The curved black nose panel of a warehouse robot has an opening in front of a depth camera. It is much larger than the camera. A piece behind the panel should close it down to a neat window.

Heights are above the floor, widths from the centre line, radii from the robot's upright axis.
- Nose panel: 3 mm ABS, inner face at radius 588 mm.
- Its opening: 64 mm to either side at height 62 mm, narrowing to 51 mm at height 102 mm.
- Camera: 90 x 25 mm with round ends, centred at height 84 mm, its front at radius 583 mm.
- Brackets on the panel's inner face begin 82 mm to either side.
- No screws may show round the window.

One per robot, 300 a year. Indoors, with an occasional knock from a foot.

The piece follows the inside of the nose panel, so it is a strip of the same 3 mm ABS, routed flat and bent hot to an outer radius of 588 mm. A laser would melt and soot the window's edge, and ABS gives off poisonous fumes under it. One simple curve needs only a bending form. The same plastic also bonds well to the panel, and no screw shows.

For the bond it has to overlap the opening all round. It runs from 50 to 114 mm in height, 12 mm beyond the opening above and below, and about 76 mm to either side, 12 mm beyond its widest place. That stays 6 mm clear of the brackets.

The window is 94 x 28 mm with 5 mm corners. It leaves 2 mm at the camera's ends and 1.5 mm above and below, enough for small errors in the camera's place. The camera's front lies 5 mm behind the bezel's outer face at the middle and about 3 mm at the window's ends, so a shoe meets plastic first.

The part in CadQuery (millimetres):

```python
"""Camera bezel."""

import cadquery as cq

WALL = 3
NOSE_R = 591
NOSE_WINDOW = (94, 28)
NOSE_WINDOW_Z = 84
BEZEL = (7.4, (50, 114))

angle, (bottom, top) = BEZEL

bezel = (
    cq.Workplane("XZ")
    .moveTo(-(NOSE_R - WALL), bottom)
    .rect(WALL, top - bottom, centered=False)
    .revolve(2 * angle, (0, 0, 0), (0, 1, 0))
    .rotate((0, 0, 0), (0, 0, 1), -angle)
)

window = (
    cq.Workplane("XY")
    .box(20, *NOSE_WINDOW)
    .edges("|X")
    .fillet(5)
    .translate((-NOSE_R + 10, 0, NOSE_WINDOW_Z))
)

result = bezel.cut(window)
```
